- Guides one of the two rods on which a robot's safety bumper slides, and holds the switch that the rod works.
- Datum: rod axis, at the switch's position.
- Rod: 12 mm, in two sealed ball bushes, 19 outside and 28 long.
- Hangs under a shelf whose face is 64 above the axis: M6 screws at ±27 and 5 mm dowels at ±17 along the rod.
- Switch: M8 barrel, 13.5 long below its hexagon, with a 4 mm lock nut, square to the rod and level; its plunger meets a neck in the rod.
- The ends stop a 22 mm shoulder in front and a 24 mm washer behind; a 28 mm spring bears on the front. The rod is made to suit the length.
- Load: 40 N along the rod; 10 N of bumper weight, 168 ahead of the datum.
- Room: 25 to the outer side (caster), 20 below.
- Site dust. 200 needed yearly.

A bumper that sticks is a safety fault, so the bushes sit far apart. In a block 130 mm long their centres are 102 mm apart. The 10 N of bumper weight then loads the front bush, the worse of the two, with only 10 x 219 / 102 = 21 N.

Both seats must share one axis. I mill the block from 6061 and ream the 19 mm bore straight through in one stroke. The end faces are the stops.

The width is 34 mm. With the switch's hexagon 5 mm off the side face, room for its lock nut, the barrel's tip stays 2.5 mm clear of the rod.

Above the bore the block narrows to 80 mm at the shelf, still enough for the screws at ±27. A window of 56 x 24 mm takes out idle metal. The dowel holes break into it, so no air is trapped when a dowel is pressed in. The M6 threads are 14 mm deep.

CAD program (OpenSCAD, mm):

```openscad
// Guide block. The rod runs along X, and the switch is screwed into the face at +Z.

$fn = 96;

SHELF_Z = 130;
GUIDE_Z = 66;
GUIDE_L = 130;
GUIDE_TOP = 80;
GUIDE_W = 34;
GUIDE_SCREWS = [-27, 27];
GUIDE_DOWELS = [-17, 17];
BALL_BUSH_D = 19;
GUIDE_THREAD = 14;
DOWEL_SEAT = 4.98;

top = SHELF_Z - GUIDE_Z;
eps = 0.01;

function unit(v) = v / norm(v);
function xy(c) = [c[0], c[1]];

// Centre of the radius r at corner p, between its neighbours a and b.
function fillet_centre(a, p, b, r) =
    let (u = unit(a - p), v = unit(b - p))
    p + r * (u + v) / abs(u[0] * v[1] - u[1] * v[0]);

// A convex polygon; the third number at a corner is its radius.
module rounded(corners) {
    n = len(corners);
    hull()
        for (i = [0 : n - 1])
            translate(fillet_centre(xy(corners[(i + n - 1) % n]),
                                    xy(corners[i]),
                                    xy(corners[(i + 1) % n]),
                                    corners[i][2]))
                circle(r = corners[i][2]);
}

// A polygon from its +X half.
module mirrored(half) {
    rounded(concat(half,
        [for (i = [len(half) - 1 : -1 : 0]) [-half[i][0], half[i][1], half[i][2]]]));
}

// The block from the side, about the rod's axis, and its window.
module guide_outline() {
    difference() {
        mirrored([[GUIDE_L / 2, -15, 2], [GUIDE_L / 2, 15, 6], [GUIDE_TOP / 2, top, 2]]);
        mirrored([[28, 18, 8], [28, top - 22, 8]]);
    }
}

// A hole down from the top face.
module top_hole(x, d, depth) {
    translate([x, top + eps, 0])
        rotate([90, 0, 0])
            cylinder(d = d, h = depth + eps);
}

difference() {
    linear_extrude(height = GUIDE_W, center = true)
        guide_outline();

    rotate([0, 90, 0])
        cylinder(d = BALL_BUSH_D, h = GUIDE_L + 2 * eps, center = true);

    cylinder(r = 4, h = GUIDE_W / 2 + eps);

    for (x = GUIDE_SCREWS)
        top_hole(x, 6, GUIDE_THREAD);

    for (x = GUIDE_DOWELS)
        top_hole(x, DOWEL_SEAT, 25);
}
```
